- Left wall of a gas heater's case, which it also fixes to the brick round a fireplace 595 mm wide.
- Datum: centre line, brick face (depths), hearth.
- Floor and lid: their upright edges have inner faces 290 from centre. Joints 20 high at depths 28 and 248; 520 high at 28, 138 and 248. The floor's bend ends 14 high, the lid's begins at 526.
- Chamber floor: its edge is 289 from centre. Joints 159 high, depths 39 and 177; load 100 N.
- Fan panel: joints at depth 236, 118 high, and depth 252, 82 high.
- Back panel: front face at depth 275; joints 281.5 from centre, 100 and 440 high.
- Foam seal on the brick, 345 to 360 from centre, squeezed to 2 mm. Wall screws pass it 352.5 from centre, 100 and 450 high.
- The surround hides everything within 374 of centre.
- A cable duct joins the front, 294 to 344 from centre, 140 to 460 high.
- Dry air, 100 °C. 3,000 a year.

One sheet can be the wall, the brick flange and the rear joint, so I fold all three from 1 mm galvanised steel, cut by laser and bent twice.

The front flange turns outwards and ends 368 mm from centre. That backs the whole seal and stays 6 mm inside the surround's edge. Its two 5.5 mm holes take the wall screws, 55 mm in from the edge of the brickwork.

The rear flange turns 15 mm inwards and lies flat on the back panel, so those joints can be closed from behind.

The wall runs from 14 to 526 mm high. It stops where the bends of floor and lid begin, so it seats flat against their edges.

Eleven 3.3 mm holes take 3.2 mm blind rivets. The chamber's 100 N falls on two of them, 50 N each, which is light work for a steel rivet.

The model, in OpenSCAD:

```openscad
// Left side. x runs inwards from the wall's outer face, which is 290 left of the centre line; y runs back from the brick face, z up from the hearth.

$fn = 96;

T = 1;
BEND_R = 1;
FLANGE = 15;
SET = T + BEND_R;  // from an outside corner to the flat
RIVET_HOLE = 3.3;
CASE_X = 291;
CASE_H = 528;
CASE_D = 277;
CASE_FRONT = -3;
FOOT_H = 12;
INNER_X = CASE_X - 2 * T;
REAR_Y = CASE_D - T;
SIDE_RIVET_Y = [28, 138, 248];
DECK_RIVET_Y = [39, 177];
FAN_PANEL_RIVET_YZ = [[236, 118], [252, 82]];
WALL_FLANGE_X = 368;
SEAL_X = 360;
WALL_HOLE = 5.5;  // for the installer's wall screws, which pass through the seal
WALL_HOLE_Z = [100, 450];
REAR_RIVET_Z = [100, 440];
DECK_Z = 167;

SIDE_X = CASE_X - T;
BASE_RIVETS = [for (i = [0, 2]) [SIDE_RIVET_Y[i], FOOT_H + FLANGE / 2 + 0.5]];
TOP_RIVETS = [for (y = SIDE_RIVET_Y) [y, CASE_H - FLANGE / 2 - 0.5]];
DECK_RIVETS = [for (y = DECK_RIVET_Y) [y, DECK_Z - FLANGE / 2 - 0.5]];
PANEL_RIVETS = FAN_PANEL_RIVET_YZ;
REAR_RIVETS = [for (z = REAR_RIVET_Z) [SIDE_X - INNER_X + FLANGE / 2, z]];
WALL_HOLES = [for (z = WALL_HOLE_Z) [SIDE_X - SEAL_X + FLANGE / 2, z]];

function arc(centre, r, from, to, steps = $fn / 4) = [
    for (i = [0:steps])
        let (a = from + (to - from) * i / steps)
        centre + r * [cos(a), sin(a)]
];

module profile() {
    front = CASE_FRONT + T;
    back = REAR_Y - T;
    wall_x = SIDE_X - WALL_FLANGE_X;

    // Centres of the two bends
    front_bend = [-BEND_R, front + BEND_R];
    back_bend = [SET, back - SET];

    polygon(concat(
        [[wall_x, front]],
        arc(front_bend, BEND_R, -90, 0),
        arc(back_bend, SET, 180, 90),
        [[FLANGE, back], [FLANGE, back - T]],
        arc(back_bend, BEND_R, 90, 180),
        arc(front_bend, SET, 0, -90),
        [[wall_x, front - T]]
    ));
}

module left_side() {
    bottom = FOOT_H + SET;
    top = CASE_H - SET;

    difference() {
        translate([0, 0, bottom])
            linear_extrude(top - bottom)
                profile();

        // Side rivets
        for (p = concat(BASE_RIVETS, TOP_RIVETS, DECK_RIVETS, PANEL_RIVETS))
            translate([0, p[0], p[1]])
                rotate([0, 90, 0])
                    cylinder(h = 12, d = RIVET_HOLE, center = true);

        // Rear rivets
        for (p = REAR_RIVETS)
            translate([p[0], REAR_Y, p[1]])
                rotate([90, 0, 0])
                    cylinder(h = 12, d = RIVET_HOLE, center = true);

        // Wall holes
        for (p = WALL_HOLES)
            translate([p[0], 0, p[1]])
                rotate([90, 0, 0])
                    cylinder(h = 12, d = WALL_HOLE, center = true);
    }
}

left_side();
```
